Distances run forward from the chuck's back face.

- This disc turns inside a three-jaw chuck and moves all jaws together, 8 mm a turn; it must hold when the key is released.
- Hub: 89.94 mm in diameter. Axial room at the hub: from 37.95 to 52 mm, with 0.1 mm of float wanted. Outer room: 164 mm in diameter.
- Jaws: teeth 3.9 mm thick at 8 mm pitch, reaching back to 48.2 mm.
- Drive: three radial bevel pinions, axes at 27 mm; 10 teeth, module 2 at 81 mm radius, 30 degree pressure angle, faces from 65 to 81 mm radius. The ratio should be about 8.
- Loads: 60 N m on one pinion; about 10 kN per jaw.
- The shop can't grind spirals or gear teeth.
- Oiled daily. 600 a year.

The spiral and the teeth must be hard, yet they stay as the cutter leaves them. A quench would distort them, so the disc is 42CrMo4, turned, stress relieved, milled and then nitrided. Only bore and faces are ground afterwards.

The spiral is 3.8 mm thick at 8 mm pitch. Its 4.2 mm gaps let a cutter in and leave 0.3 mm beside the jaw teeth. It is laid out as plain arcs, six to a turn. Even at its 49 mm starting radius it climbs only 8 mm in 308, far below the friction angle, so it locks itself.

On the back, 81 bevel teeth give a ratio of 8.1. Their roots are rounded by 0.75 mm, and about 9 mm of solid steel remains between them and the spiral's floor at the rim. From its back face to the top of the spiral the disc measures 13.95 mm, which leaves the 0.1 mm of float.

CAD program (build123d, mm):

```python
"""Scroll."""

from math import cos, pi, radians, sin, tan
from build123d import *

EDGE = 0.5
BACKLASH = 0.1
HUB_OUT_R = 45
WELL_Z = 52
PINION_AT = 60
PINION_Z = 27
BEVEL_M, BEVEL_ANGLE, PINION_TEETH, CROWN_TEETH, TOE = 2, 30, 10, 81, 65  # stub teeth
HEEL, PITCH_R, ADDENDUM = BEVEL_M * CROWN_TEETH / 2, BEVEL_M * PINION_TEETH / 2, 0.8 * BEVEL_M
CROWN_ROOT = PITCH_R + (pi * BEVEL_M / 4 + BACKLASH / 2) / tan(radians(BEVEL_ANGLE))
ROOT_FILLET = 0.75
SCROLL_BACK, SCROLL_FLOOR, LEAD, THREAD_W, THREAD_START, THREAD_ARCS = 38, 48, 8, 3.8, 49, 22


def polar(r, angle):
    return r * cos(radians(angle)), r * sin(radians(angle))


def bore(r, z0, z1):
    return [(r + EDGE, z0), (r, z0 + EDGE), (r, z1 - EDGE), (r + EDGE, z1)]


def turned(outside, inside=None, mode=Mode.ADD):
    inside = inside or [(0, outside[0][1]), (0, outside[-1][1])]
    with BuildSketch(Plane.XZ) as section:
        Polygon(*outside, *inside[::-1], align=None)
    revolve(section.sketch, Axis.Z, mode=mode)


def spiral_arc(k):
    """Centre and radius of the scroll's k-th arc; six arcs about the corners of a hexagon make a turn."""
    return Vector(polar(LEAD / 6, 60 * k + 120)), THREAD_START + k * LEAD / 6


def spiral(k, offset):
    centre, r = spiral_arc(k)
    return [centre + polar(r + offset, 60 * k + a) for a in (0, 30, 60)]


crown_tip = lambda r: PINION_Z + (PITCH_R - ADDENDUM) * r / HEEL
SCROLL_TOP = WELL_Z - 0.05
SCROLL = [(TOE - 1, SCROLL_BACK), (TOE + 1, crown_tip(TOE + 1)), (HEEL, crown_tip(HEEL)), (HEEL, SCROLL_FLOOR)]

with BuildPart() as scroll:
    turned(SCROLL, [*bore(HUB_OUT_R, SCROLL_BACK, SCROLL_FLOOR)[:2], (HUB_OUT_R, SCROLL_FLOOR)])
    with BuildSketch(Plane.XY.offset(SCROLL_FLOOR)):
        with BuildLine():
            for k in range(THREAD_ARCS):
                ThreePointArc(*spiral(k, -THREAD_W / 2))
                ThreePointArc(*spiral(k, THREAD_W / 2))
            for k in (0, THREAD_ARCS):
                Line(spiral(k, -THREAD_W / 2)[0], spiral(k, THREAD_W / 2)[0])
        make_face()
    extrude(amount=SCROLL_TOP - SCROLL_FLOOR, dir=(0, 0, 1))
    root = Plane((0, 0, PINION_Z), (0, 1, 0), (HEEL, 0, CROWN_ROOT)).offset(TOE - 5)  # the gaps run to the cones' apex
    with BuildSketch(*[Rot(Z=PINION_AT + 360 * k / CROWN_TEETH) * root.location for k in range(CROWN_TEETH)]) as gap:
        Polygon((0, 0), polar(6, 270 - BEVEL_ANGLE), polar(6, 270 + BEVEL_ANGLE), align=None)
        fillet(gap.vertices().sort_by(Axis.Y)[-1], ROOT_FILLET)
    extrude(amount=HEEL - TOE + 8, mode=Mode.SUBTRACT)

result = scroll.part
```
